Design the hub that joins a rubber tyre to the axle of a four-wheel-drive welding carriage. Take the outer face of the axle bearing's inner ring as zero and measure outwards. The hub has to press on that ring alone, which is about 15 mm across. A silicone seal sits from 2 to 4 mm and wipes whatever turns inside it; its lip is 13.2 mm and suits 14 to 15 mm. The carriage's side wall ends at 5 mm.

The tyre is bonded on at 36 mm diameter, from 10 to 30 mm. The axle is 10 mm, ends at 27 mm, and has a 3 x 3 x 8 key centred at 10 mm that stands 1.2 mm proud. An M5 screw with an 18 x 2 mm washer holds the wheel on. Load is 200 N radially and 2 N·m, among spatter and dust. 1,200 a year.

The hub does three jobs along its 30 mm: it clamps the bearing, runs in the seal and carries the tyre. A 14.5 mm nose reaches in through the seal and presses on the inner ring only. At 10 mm it steps up to the 36 mm rim, which leaves 5 mm to the side wall.

In the outer face a 20 mm recess, 1.5 deep, takes the washer. Its floor lies at 28.5 mm, beyond the axle's end, so the screw pulls the hub against the bearing.

The key sees 2 N·m / 5 mm = 400 N. On 1.2 mm of height and 5 mm of straight length that is 67 MPa, which 6061-T6 takes. The keyway is broached right through.

Nose, rim and bore are turned in one chucking, so they run true to each other. The outside is hard anodised, because the seal would wear bare aluminium; bore and rim are masked, for the fit and the tyre's bond.

The model, in CadQuery:

```python
"""Wheel hub. Its nose clamps the bearing's inner ring against the axle's shoulder, and is hard anodised for the gasket that wipes it."""

import cadquery as cq

WHEEL_W = 20
WHEEL_X = 73
HUB_D, HUB_NOSE_D, HUB_RECESS_D, HUB_RECESS = 36, 14.5, 20, 1.5
BEARING_BORE = 10
BEARING_W = 8
BEARING_X = 55
CIRCLIP_X = BEARING_X + BEARING_W
WHEEL_KEY = 3
HUB_KEYWAY = BEARING_BORE / 2 + 1.4
HUB_L = WHEEL_X + WHEEL_W - CIRCLIP_X


def turned(*outline):
    """The solid that an outline of (radius, z) sweeps about z."""
    return cq.Workplane("XZ").polyline(outline).close().revolve(360, (0, 0), (0, 1))


bore, nose, face = BEARING_BORE / 2, WHEEL_X - CIRCLIP_X, HUB_L - HUB_RECESS
result = turned(
    (bore + 0.4, 0), (HUB_NOSE_D / 2 - 0.3, 0), (HUB_NOSE_D / 2, 0.3), (HUB_NOSE_D / 2, nose), (HUB_D / 2, nose), (HUB_D / 2, HUB_L),
    (HUB_RECESS_D / 2, HUB_L), (HUB_RECESS_D / 2, face), (bore, face), (bore, 0.4),
).cut(cq.Workplane("XY").box(HUB_KEYWAY, WHEEL_KEY, HUB_L, centered=(False, True, False)))
```
